- Emergency ballast for an unmanned submarine model in fresh water. A magnet in the keel holds it, and when the magnet lets go it must fall clear, whatever the model's trim.
- It must pull down with at least 11 kg under water and weigh no more than 17 kg in air, a third of the magnet's 500 N.
- Datum: the hull's axis, at the magnet. The magnet's flat face is 50 mm in diameter, points down and lies 202 mm below the axis.
- Four supports above it are hollowed to a radius of 200.7 mm, at 115 and 345 mm ahead and astern.
- It closes a window in the round hull, 263 mm wide and 716 mm long, and must lie flush with the skin's 211 mm radius.
- One a year; it must survive being dropped on a basin floor.

The part has to be magnetic, heavy and curved, so it is mild steel plate, laser-cut and rolled.

The skin's radius of 211 mm and the supports' 200.7 leave room for a 10 mm plate. An arc of 75 degrees, 710 mm long, weighs 75/360 × π × (211² − 201²) × 710 × 7.85 × 10⁻⁶ = 15 kg. Under water 13 kg remain, and the magnet holds 3.4 times the dry weight.

The plate is 257 mm wide at the skin, which leaves 3 mm to the window on every side. Its long edges are radial, so it is narrower inside than outside and nothing catches as it drops.

The magnet needs flat contact, so a round seat of 52 mm is milled into the curved inside, down to 202 mm from the axis. Paint protects the steel.

The model, in OpenSCAD:

```openscad
// Drop weight. 15 kg of rolled plate, flush in the keel. Its long edges spread outward and its ends are square, with a gap all round, so it falls clear at any trim.

$fn = 96;

HULL_R = 211;
WEIGHT_L = 710;
WEIGHT_T = 10;
WEIGHT_ARC = 75;
WEIGHT_R = HULL_R - WEIGHT_T;
MAGNET_D = 50;
POLE_R = WEIGHT_R + 1;
HULL_FN = 720;

module round_bar(d, z0, z1) {
    translate([0, 0, z0])
        cylinder(d = d, h = z1 - z0);
}

module weight_profile() {
    intersection() {
        difference() {
            circle(HULL_R, $fn = HULL_FN);
            circle(WEIGHT_R, $fn = HULL_FN);
        }
        polygon([
            [0, 0],
            for (a = [-WEIGHT_ARC / 2, WEIGHT_ARC / 2])
                2 * HULL_R * [sin(a), -cos(a)]
        ]);
    }
}

module weight() {
    difference() {
        rotate([90, 0, 0])
            linear_extrude(WEIGHT_L, center = true)
                weight_profile();
        round_bar(MAGNET_D + 2, -POLE_R, 0);
    }
}

weight();
```
